The left aileron of a 20 m/s survey drone hangs on adhesive tape along the wing's upper face, with a second tape folded into the gap and stuck 8 mm down the wing's rear face and the aileron's front, and swings 20 degrees each way. Its bay in the wing is 357.6 mm long, and the wing's outline, which it completes, is 14 mm thick at the hinge with 44 mm behind it at the inner end, falling to 11 and 34 mm at the outer end. A control horn enters from below, 53 mm from the hinge line's inner end and 14 mm behind the hinge: its base and its back plate are each 11 x 14 mm and clamp 7.5 mm of material, joined by a tongue of 2 x 8 mm. A stalled servo pushes the horn with about 20 N, mass matters, sun and dust are usual, and 2,000 a year are needed.

At this size there is nothing to gain from hollowing: solid bead foam at 150 g/l comes to about 14 g. It is steam moulded, which gives the wing's section directly, down to a 3 mm trailing edge that beads still fill.

The hinge is on the upper face, so the lower front edge moves toward the wing when the aileron goes down. The front is therefore bevelled by 28 degrees, 8 more than the throw. It starts 0.5 mm behind the hinge line, which leaves room for the tape to fold. The length is 354.4 mm, so each end clears the bay by 1.6 mm.

The horn's 20 N would tear a simple glued joint out of foam. Shallow pockets of 11.4 x 14.4 mm above and below take base and back plate, with a slot for the tongue between them, so the foam is clamped and squeezed instead. At that length, though, the lower pocket would leave only 0.5 to 1 mm of foam between its floor and the bevel, and none at the lower face, which is too thin for beads to fill. It is therefore carried 1.5 mm further forward, out through the bevel; the horn's base still rests on foam over its whole length.

The model, in CadQuery:

```python
"""Left aileron, in its place on the aircraft: x runs outboard from the aircraft's middle, y aft from its nose, z up.
The hinge line's inner end lies at x = 471, y = 473."""

import math
import cadquery as cq

WING = [(106, 249, 135, 543, 135, 36), (470, 254, 139, 517, 141, 31), (720, 265, 142, 499, 145, 27), (800, 272, 143, 493, 147, 26), (860, 284, 145, 488, 149, 23),
        (910, 304, 149, 484, 154, 18), (945, 333, 154, 483, 160, 14), (965, 366, 159, 484, 164, 10), (976, 410, 164, 485, 167, 6), (980, 455, 167, 483, 168, 3)]
CAMBER = 0.27  # share of the thickness
EDGE = 3  # moulded trailing edges
AILERON = ((471, 473), (827, 457))  # ends of the hinge line
BEVEL = 28
SLOT = 1.6
HINGE_GAP = 1
HORN_X = 524
HORN_BACK = 14
HORN_BASE = (11, 14)
HORN_GRIP = 7.5
HORN_RUN_OUT = 1.5  # the lower pocket goes this much further forward, out through the bevel
BLADE = 2


def faired(rows, count, sizes):
    """Rows along monotone cubic curves through the given ones, closer together at both ends; the first `sizes` columns are lengths."""
    steps = [math.hypot(b[0] - a[0], max(abs(v - u) for u, v in zip(a[1:sizes], b[1:sizes]))) for a, b in zip(rows, rows[1:])]
    rates = [[(v - u) / h for u, v in zip(a, b)] for a, b, h in zip(rows, rows[1:], steps)]
    slopes = [rates[0], *([3 * (g + h) / ((2 * h + g) / p + (h + 2 * g) / q) if p * q > 0 else 0 for p, q in zip(a, b)]
                          for a, b, g, h in zip(rates, rates[1:], steps, steps[1:])), rates[-1]]
    run, out = [0], []
    for h in steps:
        run.append(run[-1] + h)
    for i in range(count):
        u = i / (count - 1)
        s = run[-1] * (u - 0.6 * math.sin(2 * math.pi * u) / (2 * math.pi))  # closer together at both ends
        k = min(sum(r <= s for r in run) - 1, len(steps) - 1)
        t, h = (s - run[k]) / steps[k], steps[k]
        out.append(tuple((1 + 2 * t) * (1 - t) ** 2 * a + t * (1 - t) ** 2 * h * p + t * t * (3 - 2 * t) * b + t * t * (t - 1) * h * q
                         for a, b, p, q in zip(rows[k], rows[k + 1], slopes[k], slopes[k + 1])))
    return out


def profile(u, thick, camber):
    """Height of the mean line and half thickness of a four-digit aerofoil, at the share u of its chord."""
    u = min(u, 1)
    half = 5 * thick * (0.2969 * u ** 0.5 - 0.126 * u - 0.3516 * u ** 2 + 0.2843 * u ** 3 - 0.1036 * u ** 4) + u * EDGE / 2
    return camber * thick * (1 - ((u - 0.4) / (0.4 if u < 0.4 else 0.6)) ** 2), half


def aerofoil(x, nose_y, nose_z, tail_y, tail_z, thick, camber):
    """A section across x."""
    points = []
    for k in range(-10, 11):
        u = (k / 10) ** 2
        mean, half = profile(u, thick, camber)
        points.append(cq.Vector(x, nose_y + u * (tail_y - nose_y), nose_z + u * (tail_z - nose_z) + mean + math.copysign(1, k) * half))
    return cq.Wire.assembleEdges([cq.Edge.makeSpline(points, parameters=list(range(21))), cq.Edge.makeLine(points[-1], points[0])])


def row_at(rows, place):
    k = max(min(sum(r[0] <= place for r in rows), len(rows) - 1), 1)
    t = (place - rows[k - 1][0]) / (rows[k][0] - rows[k - 1][0])
    return tuple(a + t * (b - a) for a, b in zip(rows[k - 1], rows[k]))


WING_ROWS = [(*r, CAMBER) for r in faired(WING, 26, 5)]


def skin_z(rows, x, y, side):
    """Height of a panel's upper face (side 1), mean line (0) or lower face (-1)."""
    _, nose_y, nose_z, tail_y, tail_z, thick, camber = row_at(rows, x)
    u = (y - nose_y) / (tail_y - nose_y)
    mean, half = profile(u, thick, camber)
    return nose_z + u * (tail_z - nose_z) + mean + side * half


def hinge_y(line, x):
    return row_at(line, x)[1]


def hinge_z(rows, line, x):
    """Height of the straight hinge line, which meets the upper face at two places."""
    (x0, _), (x1, _) = line
    xa, xb = (x0 + (x1 - x0) * t for t in (0.15, 0.8))
    za, zb = (skin_z(rows, v, hinge_y(line, v), 1) for v in (xa, xb))
    return za + (zb - za) * (x - xa) / (xb - xa)


def surface_cut(rows, line, x0, x1, shift, bevel):
    """All that lies behind a hinge line between x0 and x1; with a bevel it falls back toward the lower face."""
    sections = []
    for x in (x0, x1):
        y, z = hinge_y(line, x) + shift, hinge_z(rows, line, x) - 1
        corners = [(y, z + 30), (y, z), (y + 30 * math.tan(math.radians(bevel)) + 0.01, z - 30), (y + 120, z - 30), (y + 120, z + 30)]
        sections.append(cq.Wire.makePolygon([cq.Vector(x, v, w) for v, w in corners], close=True))
    return cq.Solid.makeLoft(sections)


def horn_frame(rows, line, x):
    """The horn's seat on a control surface; z points out of the lower face."""
    y = hinge_y(line, x) + HORN_BACK
    return cq.Plane(origin=(x, y, skin_z(rows, x, y, 0) - HORN_GRIP / 2), xDir=(-1, 0, 0), normal=(0, 0, -1))


wing_skin = cq.Solid.makeLoft([aerofoil(*r) for r in WING_ROWS])
horn = horn_frame(WING_ROWS, AILERON, HORN_X)

lower_pocket = (
    cq.Workplane(horn)
    .center(0, -HORN_RUN_OUT / 2)
    .rect(HORN_BASE[0] + 0.4, HORN_BASE[1] + 0.4 + HORN_RUN_OUT)
    .extrude(6)
)
upper_pocket = (
    cq.Workplane(horn)
    .workplane(offset=-HORN_GRIP)
    .rect(HORN_BASE[0] + 0.4, HORN_BASE[1] + 0.4)
    .extrude(-6)
)
blade_slot = cq.Workplane(horn).rect(BLADE, 8.2).extrude(-HORN_GRIP)

result = (
    cq.Workplane(obj=surface_cut(WING_ROWS, AILERON, AILERON[0][0] + SLOT / 2, AILERON[1][0] - SLOT / 2, HINGE_GAP / 2, BEVEL))
    .intersect(cq.Workplane(obj=wing_skin))
    .cut(lower_pocket)
    .cut(upper_pocket)
    .cut(blade_slot)
)
```
